A sofa under test is kept from sliding by hooks behind its rear feet. Each hook rides on a member that pulls out of a fixed tube.

- The tube is 570 mm long with a 21 mm square bore. The datum is its middle, positive toward the hook.
- Closed, the member's hook end stands at +293 mm. It must pull out 400 mm.
- An M6 wing screw passes through a slot in the tube's roof and clamps the member at any setting. The screw stands at -257 mm when closed and at +143 mm when fully out.
- Closed, nothing may stand out of the tube's other end.
- Load: 300 N horizontally, square to the tube, 40 mm beyond the hook end.
- Indoors. 60 a year.

Bending at the tube's mouth decides the section. Fully out, the hook end is 408 beyond the mouth and the load another 40, so 300 N makes 134 N m. A solid 20 square bar has 1,333 mm³ and sees 101 MPa, which S235 bears.

The 20 bar slides in the 21 bore. It is 570 long, so 162 remains inside the tube at full reach, and closed its tail stops 8 short of the tube's far end.

The M6 thread goes right through the bar, 20 from the tail. Tightening the screw draws the bar up against the tube's roof and takes out the upright play. The 1 mm of play sideways stays: fully out, the first push can shift the loaded point about 3 mm from the middle before the bar bears on both sides of the bore, which a stop behind a sofa's foot can spare. Sawing and one tapped hole are all the work. The bar is zinc-plated after its hook is welded on.

The model, in build123d:

```python
"""Fence wing, closed: z = 0 is the tube's middle, +z runs toward the hook, +y is up toward the tube's roof."""

from build123d import *

UP = (0, 0, 1)  # along the tube, toward the hook
FORE, AFT = (-1, 0, 0), (1, 0, 0)  # level, across the tube
NEAR, FAR = (0, -1, 0), (0, 1, 0)  # away from the tube's roof, toward it
STOP_BAR_W = 60
STOP_BAR_Y = 255
FENCE_L = 2 * STOP_BAR_Y + STOP_BAR_W
WING = 20
WING_PROUD = 8
WING_TIP, WING_SCREW_Y = FENCE_L / 2 + WING_PROUD, WING_PROUD + WING - FENCE_L / 2
UNDER = (Align.CENTER, Align.CENTER, Align.MAX)


def at(x=0, y=0, z=0, up=UP, along=None):
    """A place whose z points the way that up gives; on the bar's long faces its y is the part's z."""
    along = along or {FORE: NEAR, AFT: FAR, FAR: FORE}.get(up, AFT)
    return Plane(origin=(x, y, z), x_dir=along, z_dir=up).location


def drill(places, d, depth):
    with Locations(*places):
        Cylinder(d / 2, depth, align=UNDER, mode=Mode.SUBTRACT)


with BuildPart() as part:
    with Locations((0, 0, WING_TIP)):
        Box(WING, WING, FENCE_L, align=UNDER)
    drill([at(0, WING / 2, WING_SCREW_Y, FAR)], 6, WING)

result = part.part
```
